Design the rear half of the housing round the shoulder bar of a teleoperation master. Datum: the bar's middle on the shoulder axis, x along it, y to the rear, z up.

- The front half meets it at y = 0, with a lip that stands 0.8 past the seam, 0.85 to 1.5 in from the skin. The outline is 59 high, and drops to z = -58 between x = ±38. Collars slip over the ends from x = ±162.
- The front half has M3 inserts at x = ±45 (z = 25, -47.5), ±112 and ±152 (z = ±25).
- A metal spine, 33 high, has its rear face at y = 19.2. Its front brims, at y = 9 to 10.2, are 43 high. Two M3 screws go through it at x = ±27, z = 9. Two more, at z = -9, have their heads on its rear face, 5.7 across and 1.65 high.
- Each shoulder housing has ears at x = ±164 to ±167.5, 8 thick about y = 0, reaching z = ±27. They bring in 13 N m about the shoulder axis.
- A 40 x 14 post enters from below, its middle at y = -0.5. Its M5 screw is reached from behind at z = -35.
- 25 mm webbing pulls at x = ±98 when the device is worn.
- 200 a year.

The ears' torque sets the structure. Their tips are about 49 mm apart between contact middles, so each pushes with 13 / 0.049 = 265 N. Ribs 2.5 mm thick stand 0.1 mm from the ears and pass this into the wall. The shell has to twist with the front half as one tube, so twelve screw wells sit close to the seams, and a rebate takes the front half's lip.

It is moulded in PC-ABS with 1.5 mm walls and 1° of draft. Every well opens to the rear, so plain pins in the mould form them. Two more wells reach the spine, with ribs from top to floor beside them that hand the torque on to the post. Saddles at the ends straddle the spine with 0.2 mm of play.

For the webbing there are two ribs, 12 mm wide and 50 mm long, with a 29 x 4 mm slot on each side. They are hollow with 2 mm walls, because solid ones would sink.

The part in CadQuery (millimetres):

```python
"""Bar rear shell."""

import math
import cadquery as cq

ARM_X = 263  # each arm's centre line from the post
WALL = 1.5  # the shells' usual wall
DRAFT = 1
CLEAR = {2: 2.2, 2.5: 2.8, 3: 3.4, 5: 5.5}
COUNTERBORE = {2: 4.2, 2.5: 5.4, 3: 6.4}
SEAT = 1.5
TWIST_LIP_END = 32
BAR_HALF, BAR_HIGH, BAR_DEEP, BAR_EDGE_R, BAR_END_LEAN = 170, 59, 48, 9, 4
BOSS_FRONT = 37  # how far the front half's boss reaches forward
LOBE_LOW, LOBE_FLAT, LOBE_FOOT, LOBE_R = 58, 38, 79, 25
BAR_BOSSES = [(45, 25, 0), (45, -47.5, 145), (112, 25, 0), (112, -25, 180), (152, 25, 0), (152, -25, 180)]  # x, z, and the way to the wall in degrees from upright
BAR_SCREWS = [(x * side, z) for side in (-1, 1) for x, z, _ in BAR_BOSSES]  # along the seams, so that the shells twist as one tube
BAR_SEAT = 14
BAR_WELL_D = 9
BAR_NECK_D = 5.6
STRAP_X, STRAP_SLOT, STRAP_RIB, STRAP_RIB_WALL = 98, (29, 4), (12, 50, 6), 2  # 25 mm webbing goes round a hollow rib: wide, long, high
LIP_HIGH = 0.8
REBATE = 0.75
SPINE_HIGH = 33
SPINE_Y = 18
SPINE_T = 1.2
EAR_T = 3.5
EAR_WIDE = 8
EAR_RIB_T, EAR_RIB_FROM, EAR_PLAY = 2.5, 22, 0.1  # the shells' ribs that take the shoulder's torque from the ears
SADDLE_FROM = 12
SADDLE_PLAY = 0.2
WELL_RIB_T, WELL_RIB_AT = 2, 4.3  # ribs to each side of the wells that hand that torque to the post socket
POST_WIDE = 40
POST_DEEP = 14
POST_Y = -0.5
POST_SCREW_Z = -35
SOCKET_BOLTS = [(x, z) for z in (-9, 9) for x in (-27, 27)]
STUB_IN = 67
FAR = 250


def rounds(d, z0, z1, spots, top=None):
    """Bosses or holes at (x, z) spots, from z0 to z1 towards the front; with top, the diameter at z1."""
    if top:
        tool = cq.Solid.makeCone(d / 2, top / 2, z1 - z0)
    else:
        tool = cq.Solid.makeCylinder(d / 2, z1 - z0)
    return cq.Workplane("XZ", origin=(0, -z0, 0)).pushPoints(spots).eachpoint(lambda loc: tool.moved(loc), True)


def drafted(d, height):
    return d + 2 * height * math.tan(math.radians(DRAFT))


def bar_outline(y, inset):
    """The bar's outline with its rounded lobe, at a depth, as a wire."""
    end, top = BAR_HALF + 20 - inset, BAR_HIGH / 2
    slope = math.atan2(LOBE_LOW - top, LOBE_FOOT - LOBE_FLAT)
    c, s = math.cos(slope), math.sin(slope)
    t = LOBE_R * math.tan(slope / 2)  # from a corner to where its arc begins
    foot_out = (LOBE_FOOT + t, -top + inset)
    foot_in = (LOBE_FOOT - t * c - inset * s, -top - t * s + inset * c)
    flat_out = (LOBE_FLAT + t * c - inset * s, -LOBE_LOW + t * s + inset * c)
    flat_in = (LOBE_FLAT - t, -LOBE_LOW + inset)
    left = lambda p: (-p[0], p[1])
    return (
        cq.Workplane("XZ", origin=(0, y, 0))
        .moveTo(-end, top - inset)
        .lineTo(-end, -top + inset)
        .lineTo(*left(foot_out))
        .tangentArcPoint(left(foot_in), relative=False)
        .lineTo(*left(flat_out))
        .tangentArcPoint(left(flat_in), relative=False)
        .lineTo(*flat_in)
        .tangentArcPoint(flat_out, relative=False)
        .lineTo(*foot_in)
        .tangentArcPoint(foot_out, relative=False)
        .lineTo(end, -top + inset)
        .lineTo(end, top - inset)
        .close()
        .val()
    )


def bar_body(inset=0, past=0):
    """The rear half of the bar as a solid, inset from its skin."""
    end, deep = BAR_HALF + 20, BAR_DEEP / 2 - inset
    narrowing = deep * math.tan(math.radians(DRAFT))
    half = cq.Workplane(obj=cq.Solid.makeLoft([bar_outline(0, inset), bar_outline(deep, inset + narrowing)]))
    half = (
        half.faces(">Y")
        .edges()
        .filter(lambda e: abs(e.Center().x) < end - 5)
        .fillet(BAR_EDGE_R - inset)
    )
    # the ends lean inside the collars
    foot, high = BAR_HALF + past, 2 * BOSS_FRONT
    tip = foot - high * math.tan(math.radians(BAR_END_LEAN))
    ends = (
        cq.Workplane("XY")
        .polyline([(-foot, 0), (foot, 0), (tip, high), (-tip, high)])
        .close()
        .extrude(FAR, both=True)
    )
    return half.intersect(ends)


def bar_band(outer, inner, high):
    """A strip along the bar's seam, between two insets."""

    def slab(inset):
        rim = bar_body(inset).faces("<Y").val()
        return cq.Workplane(obj=cq.Solid.extrudeLinear(rim, cq.Vector(0, high, 0)))

    return slab(outer).cut(slab(inner))


def post_notch():
    """The opening for the post, in the floor of the rear half."""
    reach = POST_DEEP / 2 + POST_Y + 0.3
    half = POST_WIDE / 2 + 0.3
    return (
        cq.Workplane("XY", origin=(0, 0, -LOBE_LOW - 1))
        .polyline([(-half - 0.8, -2), (half + 0.8, -2), (half, reach), (-half, reach)])
        .close()
        .extrude(5)
    )


def strap_ribs(inset=0):
    """On the rear shell: the two ribs that the straps pull on, as solids.."""
    wide, long, high = STRAP_RIB
    foot = BAR_DEEP / 2 - 4 - inset
    outline = cq.Sketch().rect(long - 2 * inset, wide - 2 * inset).vertices().fillet(4 - inset)
    return (
        cq.Workplane("ZX", origin=(STRAP_X, foot, 0))
        .placeSketch(outline)
        .extrude(high + 4, taper=DRAFT)
        .faces(">Y")
        .edges()
        .fillet(3 - inset)
        .mirror("YZ", union=True)
    )


EAR_RIB_X, EAR_RIB_Y = ARM_X - STUB_IN - TWIST_LIP_END + EAR_T / 2, EAR_WIDE / 2 + EAR_PLAY


def bar_ribs(at, thick, start, gap=0):
    """Two ribs across the shell, to each side of the middle, from a depth to its wall."""
    deep = BAR_DEEP / 2
    growth = 2 * deep * math.tan(math.radians(DRAFT / 2))
    if gap:
        long = LOBE_LOW - gap / 2
        heights = [-(LOBE_LOW + gap / 2) / 2, (LOBE_LOW + gap / 2) / 2]
    else:
        long = 2 * LOBE_LOW
        heights = [0]
    ribs = cq.Workplane("XZ")
    for x in (-at, at):
        for z in heights:
            ribs = ribs.union(
                cq.Workplane("XZ", origin=(x, start, z))
                .rect(thick, long)
                .workplane(offset=-deep)
                .rect(thick + growth, long + growth)
                .loft()
            )
    return ribs.intersect(bar_body(WALL / 2))


def bar_bosses(d, start=0):
    """A boss at each of the bar's screws, from a depth to the shell's wall, and joined to its top or floor.."""
    growth = 2 * BOSS_FRONT * math.tan(math.radians(DRAFT / 2))
    bosses = cq.Workplane("XZ")
    for end in (-1, 1):
        for x, z, way in BAR_BOSSES:
            middle_x = end * (x + d * math.sin(math.radians(way)))
            middle_z = z + d * math.cos(math.radians(way))
            bosses = bosses.union(
                cq.Workplane("XZ", origin=(middle_x, start, middle_z))
                .slot2D(3 * d, d, 90 - end * way)
                .workplane(offset=-BOSS_FRONT)
                .slot2D(3 * d + growth, d + growth, 90 - end * way)
                .loft()
            )
    return bosses.intersect(bar_body(WALL / 2))


def make_bar_rear():
    back, spine = BAR_DEEP / 2, SPINE_Y + SPINE_T
    shell = (
        bar_body()
        .union(strap_ribs())
        .cut(bar_body(WALL, 1))
        .cut(strap_ribs(STRAP_RIB_WALL))
        .union(bar_bosses(BAR_NECK_D))
        .union(bar_bosses(BAR_WELL_D, BAR_SEAT - SEAT))
        .cut(bar_band(REBATE, WALL + 0.15, LIP_HIGH + 0.2))
    )
    for way in (-1, 1):  # ribs from the top to the floor, to each side of the spine's wells
        shell = shell.union(bar_ribs(SOCKET_BOLTS[-1][0] + way * WELL_RIB_AT, WELL_RIB_T, spine + 0.3))
    shell = shell.union(rounds(drafted(BAR_WELL_D, back - spine), -back + WALL / 2, -spine, SOCKET_BOLTS[2:], top=BAR_WELL_D))
    for spots, seat in ((BAR_SCREWS, BAR_SEAT), (SOCKET_BOLTS[2:], spine + SEAT)):  # wells for the screws
        shell = shell.cut(rounds(drafted(COUNTERBORE[3], back - seat + SEAT), -back, -seat, spots, top=COUNTERBORE[3]))
    shell = shell.cut(rounds(CLEAR[3], -back, -spine, SOCKET_BOLTS[2:]))
    shell = shell.cut(rounds(drafted(CLEAR[3], BAR_SEAT / 2), -BAR_SEAT, 0, BAR_SCREWS, top=CLEAR[3]))
    # under the collars: the ribs that bear on the shoulder housings' ears, and the saddles on the spine
    for start, gap in ((EAR_RIB_Y, 2 * EAR_RIB_FROM), (SADDLE_FROM, SPINE_HIGH + 2 * SADDLE_PLAY)):
        shell = shell.union(bar_ribs(EAR_RIB_X, EAR_RIB_T, start, gap))
    shell = shell.cut(post_notch())
    shell = shell.cut(rounds(11, -back, -back + WALL, [(0, POST_SCREW_Z)]))
    slot_x = (STRAP_RIB[0] + STRAP_SLOT[1] + 1) / 2
    slots = (
        cq.Workplane("XZ", origin=(0, back, 0))
        .pushPoints([(x + dx, 0) for x in (-STRAP_X, STRAP_X) for dx in (-slot_x, slot_x)])
        .slot2D(*STRAP_SLOT, 90)
        .extrude(WALL)
    )
    return shell.cut(slots)


result = make_bar_rear()
```
